This part forms the front, sloped keypad panel, top deck and back of a benchtop syringe pump that may cover 320 x 230 mm of bench; it gets wet and is wiped with alcohol, and 400 are needed a year at low tooling cost. From the left end and the front, the deck carries two blocks, 80 mm deep and centred at y = 142.5, by M4 screws at x = 18, 232 and 261, y = 121.5 and 163.5, and passes a belt through 15 x 26 mm at (16.5, 142.5), while a motor hangs 66 mm below it. The panel takes a 250 mm wide keypad reaching 98 mm up the slope, with a 72 x 39 mm display opening at (64.5, 56), an M7 encoder at (224, 55.5) and a 22 x 10 mm plug opening at (228, 85); the back takes a 47.5 x 27.5 mm inlet at x = 180 and a 9-pin D-sub at x = 105, both 58 mm up.

Low tooling cost at 400 a year points to folded sheet, and the wiping to 304 stainless. One laser-cut blank of 1.52 mm with three press-brake bends gives all four faces without a seam on top. The ends and the bottom stay open for separate plates.

The blocks set the depth. They reach from 102.5 to 182.5 mm, and must sit on flat metal. With outer bend radii of 3 mm and a total depth of 187 mm, the deck is flat from 98.8 to 184 mm.

A height of 83.5 mm leaves 16 mm under the motor's bracket. From a 17.5 mm lip, a 34 degree slope up to the deck is 118 mm long, so the keypad ends 20 mm short of the upper bend. All openings are cut in the flat, well away from the bends. Eight slots of 3 x 28 mm in the back, at the motor's end, let warm air out.

The part in FreeCAD (millimetres):

```python
"""Shell."""

from math import radians, tan
import FreeCAD as App
import Part
from FreeCAD import Vector

SHEET = 1.52
BEND_R = 1.52
BEND_OUT = BEND_R + SHEET
CLEAR_M4 = 4.5
CASE_L, CASE_D, CASE_H, LIP_H, SLOPE = 280, 187, 83.5, 17.5, 34
SLOPE_RUN = (CASE_H - LIP_H) / tan(radians(SLOPE))
VENT_W = 3
VENT_L = 28
VENT_PITCH = 8
VENTS = 8
BACK_VENTS_AT = (50, 50)
PANEL_IN_CASE = App.Placement(Vector(0, 0, LIP_H), App.Rotation(Vector(1, 0, 0), SLOPE))
WINDOW_AT = (64.5, 56)
DIAL_AT = (224, 55.5)
PCB_HOLE = 3.2
PANEL_WINDOW = (72, 39)
ENCODER_HOLE = 7.2
KEYPAD_PLUG, KEYPAD_SLOT = (228, 85), (22, 10)
INLET_AT, INLET_CUT = (180, 58), (47.5, 27.5)  # IEC 60320 C14 with fuse and switch
PORT_AT, PORT_CUT, PORT_HOLES = (105, 58), (20.5, 11.4), (-12.5, 12.5)  # 9-pin D-sub to IEC 60807-3, mounted from inside
AXIS_Y = 142.5
END_X = 6
END_SCREWS = [(12, -21), (12, 21)]
HOLDER_X = 206
HOLDER_SCREWS = [(x, y) for x in (26, 55) for y in (-21, 21)]
BELT_SLOT_X, BELT_SLOT = 16.5, (15, 26)  # it also lets a key reach the pulley's set screw

CUT_DEPTH = 4 * SHEET  # cutters straddle the outer skin, half of this on each side


def case_solid(inset):
    """The case seen from its side, inset from the outer skin, run along its length."""
    points = [
        Vector(0, inset, 0),
        Vector(0, CASE_D - inset, 0),
        Vector(0, CASE_D - inset, CASE_H - inset),
        Vector(0, SLOPE_RUN + inset * tan(radians(SLOPE / 2)), CASE_H - inset),
        Vector(0, inset, LIP_H - inset * tan(radians(45 - SLOPE / 2))),
    ]
    solid = Part.Face(Part.makePolygon(points + points[:1])).extrude(Vector(CASE_L, 0, 0))
    bends = [e for e in solid.Edges if e.BoundBox.XLength > CASE_L / 2 and e.CenterOfMass.z > 1]
    return solid.makeFillet(BEND_OUT - inset, bends)


def polygon_cut(corners, radius):
    """A cutter with rounded corners, across the XY plane."""
    points = [Vector(x, y, -CUT_DEPTH / 2) for x, y in corners]
    solid = Part.Face(Part.makePolygon(points + points[:1])).extrude(Vector(0, 0, CUT_DEPTH))
    upright = [e for e in solid.Edges if e.BoundBox.ZLength > CUT_DEPTH / 2]
    return solid.makeFillet(radius, upright)


def rect_cut(at, size, radius):
    """A rectangular cutter centred on a point."""
    x, y = at
    dx, dy = size[0] / 2, size[1] / 2
    return polygon_cut([(x - dx, y - dy), (x + dx, y - dy), (x + dx, y + dy), (x - dx, y + dy)], radius)


def hole_cut(x, y, diameter):
    """A round cutter."""
    return Part.makeCylinder(diameter / 2, CUT_DEPTH, Vector(x, y, -CUT_DEPTH / 2))


def vent_cut(x, y):
    """An upright slot with round ends."""
    r = VENT_W / 2
    h = VENT_L / 2 - r
    z = -CUT_DEPTH / 2
    a, b = Vector(x + r, y - h, z), Vector(x + r, y + h, z)
    c, d = Vector(x - r, y + h, z), Vector(x - r, y - h, z)
    wire = Part.Wire([
        Part.LineSegment(a, b).toShape(),
        Part.Arc(b, Vector(x, y + h + r, z), c).toShape(),
        Part.LineSegment(c, d).toShape(),
        Part.Arc(d, Vector(x, y - h - r, z), a).toShape(),
    ])
    return Part.Face(wire).extrude(Vector(0, 0, CUT_DEPTH))


shell = case_solid(0).cut(case_solid(SHEET))

# under the overlay
panel_cuts = Part.makeCompound([
    rect_cut(WINDOW_AT, PANEL_WINDOW, 2),
    rect_cut(KEYPAD_PLUG, KEYPAD_SLOT, 2),
    hole_cut(*DIAL_AT, ENCODER_HOLE),
])
panel_cuts.Placement = PANEL_IN_CASE
shell = shell.cut(panel_cuts)

# under the blocks
screws = [(END_X + x, AXIS_Y + y) for x, y in END_SCREWS] + [(HOLDER_X + x, AXIS_Y + y) for x, y in HOLDER_SCREWS]
top_cuts = Part.makeCompound(
    [rect_cut((BELT_SLOT_X, AXIS_Y), BELT_SLOT, 2)]
    + [hole_cut(x, y, CLEAR_M4) for x, y in screws]
)
top_cuts.Placement = App.Placement(Vector(0, 0, CASE_H), App.Rotation())
shell = shell.cut(top_cuts)

# the back wall
inlet = rect_cut(INLET_AT, INLET_CUT, 1.5)
port_x, port_y = PORT_AT
port_w, port_h = PORT_CUT[0] / 2, PORT_CUT[1] / 2
port_low = port_w - PORT_CUT[1] / tan(radians(80))
port = polygon_cut(
    [
        (port_x - port_low, port_y - port_h),
        (port_x + port_low, port_y - port_h),
        (port_x + port_w, port_y + port_h),
        (port_x - port_w, port_y + port_h),
    ],
    2,
)
port_holes = [hole_cut(port_x + x, port_y, PCB_HOLE) for x in PORT_HOLES]
vents = [
    vent_cut(BACK_VENTS_AT[0] + (i - (VENTS - 1) / 2) * VENT_PITCH, BACK_VENTS_AT[1])
    for i in range(VENTS)
]
back_cuts = Part.makeCompound([inlet, port] + port_holes + vents)
back_cuts.Placement = App.Placement(Vector(0, CASE_D, 0), App.Rotation(Vector(1, 0, 0), 90))
shell = shell.cut(back_cuts)

result = shell
Part.show(result)
```
